A chilled cabinet has an upright in each rear corner, inside the cell, to which its side wall and back wall are screwed. Heights are in mm from the lower end.

- Length 716, with an M6 screw on the axis at each end.
- Screw lines run 10 from both walls. Side wall, M5: 49, 254, 514 and 689. Back wall and cover studs, M5: 36, 154, 404 and 669.
- In the right corner, a thin rod is pushed from behind to free a drawer's latch, at 138, 392, 534 and 676. It passes 5 nearer to the side wall than the screw line, and needs a 4 mm way.
- Room: 22 forward of the back wall, where the drawer slides end, and 24 in from the side wall.
- An open drawer that is leaned on lifts the side wall with 90 N.
- Cold and at times wet. 200 a year, preferably one part for both corners.

Both walls that this bar touches are cold, so it may conduct, and metal holds the M5 threads best. I saw it from 20 mm square 6061-T6 bar, which fits the 22 x 24 mm corner and does not rust when the cell is wet.

Every cross hole is drilled right through. The M5 threads are then 20 mm long, far more than 90 N needs, and the screws can enter from either face.

The four 4 mm ways for the latch rod sit 5 mm off the middle. That leaves 3 mm of metal to the bar's side, and 4 mm to the nearest thread, at 669. Only the right-hand bar uses them. The left one carries them too, which keeps it to one part and one drilling jig.

The end threads are 15 mm deep. Their drill points stop 4 mm short of the side wall's top screw.

CAD program (FreeCAD, mm):

```python
"""Rear upright."""

import FreeCAD as App
import Part
from FreeCAD import Vector

WALL = 3  # formed covers
SKIRT_Z = 22
DRAWER_PITCH, LOW_PITCH, SILL_Z = 142, 254, 314
DRAWER_Z = [SILL_Z + LOW_PITCH + k * DRAWER_PITCH for k in (2, 1, 0)] + [SILL_Z]  # seams under drawers 1 to 4
PITCH = {3: 0.5, 4: 0.7, 5: 0.8, 6: 1, 8: 1.25}  # ISO coarse threads
PLATE_T = 6
POST_L = 75
POST_THREAD = 15
BOTTOM_Z = SKIRT_Z + WALL
BOTTOM_TOP = BOTTOM_Z + PLATE_T
BRIDGE_Z = BOTTOM_TOP + POST_L
BRIDGE_TOP = BRIDGE_Z + PLATE_T
DECK_Z = BRIDGE_TOP + POST_L
DECK_TOP = DECK_Z + PLATE_T
FLOOR_Z, FLOOR_T = DECK_TOP + POST_L, 4
FLOOR_TOP = FLOOR_Z + FLOOR_T
CELL_HALF = 183
CELL_BACK = 220
CELL_TOP = 996
BREAK_T = 4
WALL_Z, WALL_TOP = FLOOR_TOP + BREAK_T, CELL_TOP - BREAK_T
UPRIGHT, UPRIGHT_L = 20, WALL_TOP - WALL_Z
REAR_UPRIGHT = (CELL_HALF - UPRIGHT / 2, CELL_BACK - UPRIGHT / 2)
SIDE_SCREW_Z, BACK_SCREW_Z, STUD_Z = (325, 530, 790, 965), (312, 680), (430, 945)
UNLOCK_X, UNLOCK_Z, UNLOCK_D = 178, 100, 4  # with the rear door off, a rod pushed in here frees a drawer without power


def rod(d, start, way, length):
    return Part.makeCylinder(d / 2, length, start, way)


def tapped(d, depth, start, way):
    """What drill and tap take out of a blind hole, from start along way."""
    core, drilled = round(d - PITCH[d], 1) / 2, depth + 4 * PITCH[d]
    thread = rod(d, start, way, depth)
    drill = rod(2 * core, start, way, drilled)
    tip = Part.makeCone(core, 0, 0.6 * core, start + way * drilled, way)
    return thread.multiFuse([drill, tip])


UP = Vector(0, 0, 1)
DOWN = Vector(0, 0, -1)
RIGHT = Vector(1, 0, 0)
REAR = Vector(0, 1, 0)
UNLOCK_HOLES = [(UNLOCK_X, z + UNLOCK_Z) for z in DRAWER_Z]


def upright(across, along):
    """A square bar, tapped M6 at both ends; across and along list the tapped holes (size, height) in x and in y."""
    bar = Part.makeBox(UPRIGHT, UPRIGHT, UPRIGHT_L, Vector(-UPRIGHT / 2, -UPRIGHT / 2, 0))
    holes = [tapped(6, POST_THREAD, Vector(0, 0, UPRIGHT_L), DOWN), tapped(6, POST_THREAD, Vector(0, 0, 0), UP)]
    holes += [rod(d, Vector(-UPRIGHT, 0, z - WALL_Z), RIGHT, 2 * UPRIGHT) for d, z in across]
    holes += [rod(d, Vector(0, -UPRIGHT, z - WALL_Z), REAR, 2 * UPRIGHT) for d, z in along]
    return bar.cut(holes)


REAR_UPRIGHT_HOLES = [(5, z) for z in SIDE_SCREW_Z], [(5, z) for z in BACK_SCREW_Z + STUD_Z]

bar = upright(*REAR_UPRIGHT_HOLES)
bar = bar.cut([rod(UNLOCK_D, Vector(x - REAR_UPRIGHT[0], -UPRIGHT, z - WALL_Z), REAR, 2 * UPRIGHT) for x, z in UNLOCK_HOLES])

result = bar.removeSplitter()
Part.show(result)
```
